At the rim of a round aircraft hull, the upper and lower skins meet edge to edge with a 1 mm gap, and this part must bridge that joint over one 60° sector. With the joint's middle as datum, the rim is a plain cylinder of radius 2,250 mm from about 15.6 mm below to 17 mm above. A light strip 16 mm high is bonded outside, and its 4 mm lead enters the hull at mid-sector. A person stepping on the rim can put 1,470 N across 100 mm of the joint. It is exposed to rain and splash, and 120 are needed a year.

The joint needs a smooth outside bridge that follows one constant radius. A strip of 0.8 mm 5052-H32 does this: it is laser-cut flat, rolled to an inside radius of 2,250.1 mm and bonded. The extra 0.1 mm is the glue line.

A width of 32 mm uses nearly all of the straight rim and laps each skin by 15.5 mm. Under a foot, the load is 1,470 / 100 = 14.7 N/mm, or about 0.95 MPa in one lap. The bond carries this alone, without rivets.

The strip is about 2,356 mm long and stops 0.5 mm short of each sector line. A 6 mm hole at its middle passes the light's lead.

The model, in CadQuery:

```python
"""Rim strap."""

import math
import cadquery as cq

SECTORS = 6
STEP = 360 / SECTORS
HULL_R = 2250
SKIN = 0.8
BOND = 0.1
SEAM = 1  # the adhesive fills each seam watertight; drawn open
STRIP_HOLE = 6
RIM_STRAP_W = 32

RIM_STRAP = (HULL_R + BOND, RIM_STRAP_W, STEP - math.degrees(SEAM / HULL_R))


def hoop(radius, width, angle, thickness=SKIN):
    return (
        cq.Workplane("XZ")
        .center(radius + thickness / 2, 0)
        .rect(thickness, width)
        .revolve(
            angle,
            (-radius - thickness / 2, 0, 0),
            (-radius - thickness / 2, 1, 0),
        )
        .rotate((0, 0, 0), (0, 0, 1), -angle / 2)
    )


strap = hoop(*RIM_STRAP).cut(
    cq.Workplane("YZ").circle(STRIP_HOLE / 2).extrude(2 * HULL_R)
)

result = strap
```
